Sheets like this one are stacked into the 140 mm long stator core of a three-phase, four-pole spindle motor.

- Datum: the motor's axis.
- Outside: an aluminium frame with a 136 mm bore is shrunk on at 200 °C. It needs 0.2 mm of interference on the diameter to hold the core when hot.
- Inside: a rotor 89.3 mm across turns with a gap of 0.35 mm.
- The field in the gap peaks at 0.65 T, at 100 Hz at the rating and up to 400 Hz at top speed.
- The winding, of 0.8 mm wire with liners and wedges, needs at least 1,500 mm² of slot area in all, and goes in from the bore.
- The stack must hold together before the frame is on, with nothing standing out of its back.
- 560,000 sheets a year, 280 to a core.

At 560,000 sheets a year a progressive die is the plain choice, in 0.5 mm insulated M400-50A strip. The insulation between sheets keeps eddy currents small.

Thirty-six slots give three per pole and phase. Each is 12 mm deep and offers about 47 mm² behind its neck, 1,690 mm² in all. Its flanks are parallel to the next slot's, so every tooth is 4 mm wide along its length and carries an even 0.65 x 7.85/4 = 1.3 T. The 11.1 mm of iron behind the slots also sees 1.3 T, below saturation. A mouth of 2.5 mm lets the wire in and leaves lips that hold the wedge.

The outside is 136.2 mm, for the frame's grip, and the bore 90 mm. Four half-round grooves in the back take weld seams below the surface. They lie behind teeth, where there is iron to spare.

The model, in build123d:

```python
"""Stator lamination."""

import math
from build123d import *

SHEET = 0.5  # insulated electrical sheet
STATOR_D, STATOR_BORE, STATOR_PRESS = 136, 90, 0.2  # the frame is shrunk on at 200 C; at 100 C, round a core at 115 C, 0.1 of the fit is left
SLOTS, TOOTH, SLOT_MOUTH, SLOT_LIP, SLOT_NECK, SLOT_DEPTH = 36, 4, 2.5, 1, 2, 12
WELD_GROOVE_D, WELD_GROOVES = 4, 4


def slot_points(inset=0):
    """One side of the slot on +X between parallel teeth: its neck, the start of its round end, and that end."""
    half = math.radians(180 / SLOTS)
    width = lambda x: x * math.tan(half) - (TOOTH / 2 + inset) / math.cos(half)
    neck, end = STATOR_BORE / 2 + SLOT_NECK, STATOR_BORE / 2 + SLOT_DEPTH - inset
    centre = (end + TOOTH / 2 + inset) / (1 + math.sin(half))
    start = centre - (end - centre) * math.sin(half)
    return (neck, width(neck)), (start, width(start)), end


def slot_shape(inset=0, back=0, mouth=False):
    (x0, y0), (x1, y1), end = slot_points(inset)
    x0, y0 = x0 + back, y0 + back * math.tan(math.radians(180 / SLOTS))
    lip = [(STATOR_BORE / 2 + SLOT_LIP, SLOT_MOUTH / 2), (STATOR_BORE / 2 - 1, SLOT_MOUTH / 2)] if mouth else []
    side = [(x1, y1), (x0, y0), *lip]
    with BuildSketch() as slot:
        with BuildLine():
            Polyline(*side, *[(x, -y) for x, y in side[::-1]])
            ThreePointArc((x1, -y1), (end, 0), (x1, y1))
        make_face()
    return slot.sketch


with BuildPart() as lamination:
    with BuildSketch():
        Circle((STATOR_D + STATOR_PRESS) / 2)
        Circle(STATOR_BORE / 2, mode=Mode.SUBTRACT)
        with PolarLocations(0, SLOTS):
            add(slot_shape(mouth=True), mode=Mode.SUBTRACT)
        with PolarLocations(STATOR_D / 2, WELD_GROOVES, 45):
            Circle(WELD_GROOVE_D / 2, mode=Mode.SUBTRACT)
    extrude(amount=SHEET)

result = lamination.part
```
